A rover's radios, main switch and charge socket live in this rear piece, which also ties the side housings together. Datum: middle of the hull's end face, x right, y up, z outward.

- Hull end 112 x 72: M3 threads at (±48, ±20), 3 mm dowels at (±48, 0).
- Side housings on x = ±56: M3 screws at y = ±31, z = 6, with spigots 6.4 across, 2 long; 330 N shear an edge, 330 N pull on the lower screw.
- Covers on the plane z = 12 beyond |x| = 41.5.
- Rear plate at z = 45: pilot 43.6 x 30.6, M2 screws at (±24.5, ±14).
- Upward: antenna jack, 6.35 thread, at x = -20, z = 34; antenna wire, 1.2, at x = 10, z = 8; snap-in socket, 14 x 6, at x = 0, z = 27, for a 3 mm panel.
- Right: toggle, M12 bush, body 23 long, 14 high and 14 deep, at y = 5, z = 28; must not turn.
- Rain; 100 a year.

With this many openings on three sides, a PETG print built up from the hull face is the simple way. The support under the mouth comes out at the open hull face.

The base plate is 12 mm thick, so that the side screws' 4 mm insert holes keep 4 mm of plastic in front and behind. On it stands a box 64 x 48 mm with 3 mm walls, the thickness that the socket's snaps need. Round the mouth the wall is 5 mm, for M2 inserts.

The antenna wire comes up only 8 mm from the hull, which is inside the base plate's thickness. A scoop cut into the plate above the box gives it a way out, and leaves a 1.5 mm skin against the hull. Its 1.4 mm hole is drilled to size, close round the wire. A drop of glue must fill the 0.1 mm gap that is left all round, or rain follows the wire in.

Two ribs inside the right wall, 14.4 mm apart, hold the toggle's 14 mm body against turning. They run the full depth, so they print without support.

The model, in CadQuery:

```python
"""Rear box."""

import cadquery as cq

HULL_W, HULL_L, HULL_H = 112, 138, 72
WALL = 3
PLAY = 0.2  # a side, between printed pieces
PATTERN_PLAY = 0.3  # a side, where spigots or tubes far apart go in at once; their screws have coarse holes
SEAM = 0.4
CAP_T = 12
BOX_W = 64
REAR_BOX_H = 48
BOX_OUT = 33
BOX_R, BOX_EDGE_R, BOX_ROOT_R = 6, 3, 5
BOX_END = CAP_T + BOX_OUT
MOUTH_W, MOUTH_H, MOUTH_R, MOUTH_WALL = 44, 31, 5, 5
CAP_SCREWS = [(x, y) for x in (-48, 48) for y in (-20, 20)]  # under the leg covers' flanges
CAP_DOWELS = [(-48, 0), (48, 0)]
CAP_SCREW_Z = 6
PLATE_SCREWS = [(x, y) for x in (-24.5, 24.5) for y in (-14, 14)]
SCOOP_W, SCOOP_MOUTH, SCOOP_SKIN, SCOOP_R = 44, 59, 1.5, 3
ROD_X = -20
ROD_Z = 34
WIRE_X = 10
WIRE_Z = 8
WIRE_HOLE = 1.4
SOCKET_Z, SOCKET_W, SOCKET_T = 27, 14, 6
SWITCH_Y, SWITCH_Z, SWITCH_BUSH = 5, 28, 12
SWITCH_W = 14
SWITCH_RIB = 2
SMA_HOLE = 6.5
SIDE_SCREWS = [(x, y) for x in (-(HULL_L + CAP_T) / 2, (HULL_L + CAP_T) / 2) for y in (5, HULL_H - 5)]
SPIGOT_D = 6.4
SPIGOT_L = 2
M3_CLEAR = 3.4
M3_HEAD_HOLE = 6.2
M2_POCKET, M3_POCKET = (1.5, 6), (2, 7.5)  # radius and depth
DOWEL_D, DOWEL_L = 3, 10

CAP_SEATS = [(y - HULL_H / 2, CAP_T / 2) for _, y in SIDE_SCREWS[:2]]


def rounded(width, height, radius):
    return cq.Sketch().rect(width, height).vertices().fillet(radius)


def end_box(height):
    """A plate that closes the hull, and a hollow box of the given height blended into it."""
    plate = (
        cq.Workplane()
        .box(HULL_W, HULL_H, CAP_T, centered=(True, True, False))
        .faces("<Z")
        .edges("|X")
        .chamfer(SEAM)
    )
    outside = cq.Workplane(origin=(0, 0, CAP_T)).placeSketch(rounded(BOX_W, height, BOX_R)).extrude(BOX_OUT)
    root = cq.selectors.BoxSelector(
        (-BOX_W / 2 - 1, -height / 2 - 1, CAP_T - 0.1),
        (BOX_W / 2 + 1, height / 2 + 1, CAP_T + 0.1),
        boundingbox=True,
    )
    inside = (
        cq.Workplane()
        .placeSketch(rounded(BOX_W - 2 * WALL, height - 2 * WALL, BOX_R - WALL))
        .extrude(BOX_END - MOUTH_WALL)
    )
    mouth = cq.Workplane().placeSketch(rounded(MOUTH_W, MOUTH_H, MOUTH_R)).extrude(BOX_END)
    box = (
        plate.union(outside)
        .edges(root)
        .fillet(BOX_ROOT_R)
        .faces(">Z")
        .edges()
        .fillet(BOX_EDGE_R)
        .cut(inside)
        .cut(mouth)
        .copyWorkplane(cq.Workplane(origin=(0, 0, BOX_END)))
        .pushPoints(PLATE_SCREWS)
        .hole(2 * M2_POCKET[0], MOUTH_WALL)
        .copyWorkplane(cq.Workplane(origin=(0, 0, CAP_T)))
        .pushPoints(CAP_SCREWS)
        .cboreHole(M3_CLEAR, M3_HEAD_HOLE, CAP_T - CAP_SCREW_Z, CAP_T)
    )
    dowels = cq.Workplane().pushPoints(CAP_DOWELS).circle(DOWEL_D / 2 + PLAY / 2).extrude(DOWEL_L / 2 + 0.5)
    box = box.cut(dowels)
    for way in (-1, 1):
        seat = (way * (HULL_W / 2 - SPIGOT_L), 0, 0)
        pockets = cq.Workplane("YZ", origin=seat).pushPoints(CAP_SEATS).circle(M3_POCKET[0]).extrude(-way * M3_POCKET[1])
        spigots = (
            cq.Workplane("YZ", origin=seat)
            .pushPoints(CAP_SEATS)
            .circle(SPIGOT_D / 2 + PATTERN_PLAY)
            .extrude(way * SPIGOT_L)
        )
        box = box.cut(pockets).cut(spigots)
    return box


BOX_TOP = cq.Plane.named("XZ", origin=(0, REAR_BOX_H / 2, 0))  # its normal points into the box

half = [(SCOOP_W / 2, SCOOP_SKIN), (SCOOP_MOUTH / 2, CAP_T), (HULL_W / 2, CAP_T), (HULL_W / 2, BOX_END)]
scoop = (
    cq.Workplane(BOX_TOP)
    .polyline([(-x, z) for x, z in half] + half[::-1])
    .close()
    .extrude(-HULL_H / 2)
    .edges("|Y")
    .edges("<Z")
    .fillet(SCOOP_R + 1)
    .edges("|Y")
    .filter(lambda e: abs(abs(e.Center().x) - SCOOP_MOUTH / 2) < 0.1)
    .fillet(2 * SCOOP_R)
    .edges("<Y")
    .filter(lambda e: e.Center().z < CAP_T + 1)
    .fillet(SCOOP_R)
)

rod_hole = cq.Workplane(BOX_TOP).pushPoints([(ROD_X, ROD_Z)]).circle(SMA_HOLE / 2).extrude(WALL + 1)
wire_hole = cq.Workplane(BOX_TOP).pushPoints([(WIRE_X, WIRE_Z)]).circle(WIRE_HOLE / 2).extrude(WALL + 1)
socket = cq.Workplane(BOX_TOP).pushPoints([(0, SOCKET_Z)]).slot2D(SOCKET_W + PLAY, SOCKET_T + PLAY).extrude(WALL)
switch_hole = (
    cq.Workplane("YZ", origin=(BOX_W / 2, SWITCH_Y, SWITCH_Z))
    .circle(SWITCH_BUSH / 2 + PLAY)
    .extrude(-(WALL + 1))
)
# two ribs keep the switch from turning
ribs = (
    cq.Workplane(origin=(BOX_W / 2 - WALL, SWITCH_Y, 0))
    .rarray(1, SWITCH_W + 2 * PLAY + SWITCH_RIB, 1, 2)
    .rect(2 * SWITCH_RIB, SWITCH_RIB)
    .extrude(BOX_END - MOUTH_WALL)
)

result = (
    end_box(REAR_BOX_H)
    .cut(scoop)
    .cut(rod_hole)
    .cut(wire_hole)
    .cut(socket)
    .cut(switch_hole)
    .union(ribs)
)
```
